- Gives the screws of a deck hatch something to bite in; the deck is only 3.5 mm thick.
- Bonded to the deck's underside, concentric with a 215 mm opening.
- The bought hatch ring is 260 mm across, with a 214 mm spigot that reaches 10.5 mm below the deck's underside.
- Six 3 × 16 wood screws on a 240 mm circle, the first 30 degrees off the boat's centre line. They reach 7.5 mm below the deck's underside.
- Screwing the lid home takes about 6.5 N m, and students lean on the rim.
- Sea water lies round the screw heads and must not find a way down into the hull.
- Yearly need: 10.

The screws set the thickness. They reach 7.5 mm into the backing, so I make it 9 mm and drill the pilots 2.1 mm wide and 8.2 mm deep. They stay blind: water that creeps down a thread ends in wood and not in the hull.

Plywood holds wood screws well and glues to the deck like the rest of it. The ring is routed, because 9 mm is thick and the pilots need a set depth, which the same machine drills.

Inside it is 215 mm, in line with the deck's opening, so the spigot passes. Outside it is 260 mm, the same as the hatch ring above, which puts wood under the whole rim when someone leans on it. The lid's 6.5 N m comes to 9 N a screw. Varnish seals all but the glued face.

CAD program (FreeCAD, mm):

```python
"""Hatch backing."""

import math
import FreeCAD as App
import Part
from FreeCAD import Vector

HATCH_X = 660
HATCH_D = 260
HATCH_CUT = 215
HATCH_SCREWS = [(HATCH_X + 120 * math.cos(math.radians(a)), 120 * math.sin(math.radians(a))) for a in range(30, 360, 60)]
BACKING_T, BACKING_PILOT = 9, 8.2
WOOD_PILOT = 2.1

down = Vector(0, 0, -1)

ring = Part.makeCylinder(HATCH_D / 2, BACKING_T, Vector(0, 0, 0), down)
ring = ring.cut(Part.makeCylinder(HATCH_CUT / 2, BACKING_T, Vector(0, 0, 0), down))
for x, y in HATCH_SCREWS:
    ring = ring.cut(Part.makeCylinder(WOOD_PILOT / 2, BACKING_PILOT, Vector(x - HATCH_X, y, 0), down))

result = ring
Part.show(result)
```
